Where eight leads, each 1.5 mm across, leave a stepper motor, something must guard them from the cast edge and keep dust out. The exit is a notch in the rear bell, open to the stator stack's face (the datum) and 14.5 mm deep from there. It is 9.4 mm wide, tapers by 1.5° and has a groove in each side, 2.2 mm wide and 1.2 mm deep, 41.8 mm from the motor's axis. The leads come through four abreast in two layers, centred 11.4 mm from the datum. Inside, wiring begins at 38.7 mm from the axis; outside, the leads turn sharply along the motor. The bell is fitted last, over finished wiring. It gets warm beside windings at 125 °C, and 5,000 are needed a year.

The bell comes down over the wiring, so this is a plug that already sits on the leads and gets trapped as the notch closes. Silicone stays soft beside the hot winding and lets the leads be threaded through.

It fills the notch from 39.1 to 44.3 mm off the axis, which leaves 0.4 mm to the wiring inside. A tongue on each side runs in the notch's groove, so a tug on the leads cannot draw it out. The outline is 0.15 mm larger than the notch on each side and at its floor. The closing bell therefore squeezes it sideways and down on the stack, and that closes the gaps round its outside to dust.

One opening of 6 × 3 mm takes all eight leads in their two layers. Its edges are rounded by 0.6 mm where the leads turn. Unfilled, the opening would let dust in: the round leads leave about 3.4 mm² of it free, and the three channels in their midst each pass a grain of 0.6 mm. Neutral-curing silicone sealant therefore fills it over the grommet's whole 5.2 mm. To reach the middle channels, the sealant is coated all round each lead first, and the grommet then slides along the leads into place, until sealant shows at both ends. Any on the grommet's outside is wiped off, so that the bell can come off again, and the bell goes on before the rest sets. A two-plate mould that parts through the tongues presses the grommet.

The model, in CadQuery:

```python
"""Grommet. z = 0 lies on the stack; the eight leads pass along +x, four abreast in two layers."""

from math import radians, tan
import cadquery as cq

SIDE = 85.9
REAR_LEN = 17.2
PIN_DRAFT = 1.5
STOCK = 0.5  # on machined faces
REAR_WALL = 2.7
RIM_H = 8.7
BOARD_T = 1.2
BOARD_TOP = RIM_H + BOARD_T
LEAD_D = 1.5
EXIT_W, EXIT_R = 9.4, 0.6  # a notch that is open to the stack, so that the bell goes on and off over the finished wiring
TONGUE_AT, TONGUE_T, TONGUE_OUT = 41.8, 2.2, 1.2  # the grommet's tongues run in grooves of the notch
GROMMET_FROM, GROMMET_TO, GROMMET_SQUEEZE = 39.1, 44.3, 0.15


def slope(length, angle):
    return length * tan(radians(angle))


REAR_FLOOR = REAR_LEN - REAR_WALL


def exit_block(start, end, grow=0):
    """What fills the lead exit, along +x from start to end, with a tongue on each side."""
    outlines = (((start + end) / 2, end - start, EXIT_W), (TONGUE_AT, TONGUE_T, EXIT_W + 2 * TONGUE_OUT))
    top = REAR_FLOOR + grow
    lean = slope(STOCK + top, PIN_DRAFT)
    block = cq.Workplane("XY")
    for middle, length, width in outlines:
        lower = cq.Sketch().rect(length + 2 * grow, width + 2 * grow).vertices().fillet(EXIT_R + grow)
        upper = (
            cq.Sketch()
            .rect(length + 2 * (grow - lean), width + 2 * (grow - lean))
            .vertices()
            .fillet(EXIT_R + grow)
        )
        block = block.union(
            cq.Workplane("XY")
            .placeSketch(
                lower.moved(cq.Location((middle, 0, -STOCK))),
                upper.moved(cq.Location((middle, 0, top))),
            )
            .loft()
        )
    return block


slab = cq.Workplane("XY", origin=(GROMMET_FROM, 0, 0)).box(
    GROMMET_TO - GROMMET_FROM, SIDE, SIDE, centered=(False, True, False)
)
# silicone sealant fills what the leads leave free
lead_slot = (
    cq.Workplane("XY", origin=(GROMMET_FROM, 0, BOARD_TOP))
    .box(GROMMET_TO - GROMMET_FROM, 4 * LEAD_D, 2 * LEAD_D, centered=(False, True, False))
    .edges("|X")
    .fillet(LEAD_D / 2)
)

grommet = exit_block(GROMMET_FROM - 2, GROMMET_TO + 2, GROMMET_SQUEEZE).intersect(slab).cut(lead_slot)
grommet = grommet.newObject(
    [edge for face in grommet.faces("<X or >X").vals() for wire in face.innerWires() for edge in wire.Edges()]
).fillet(EXIT_R)

result = grommet
```
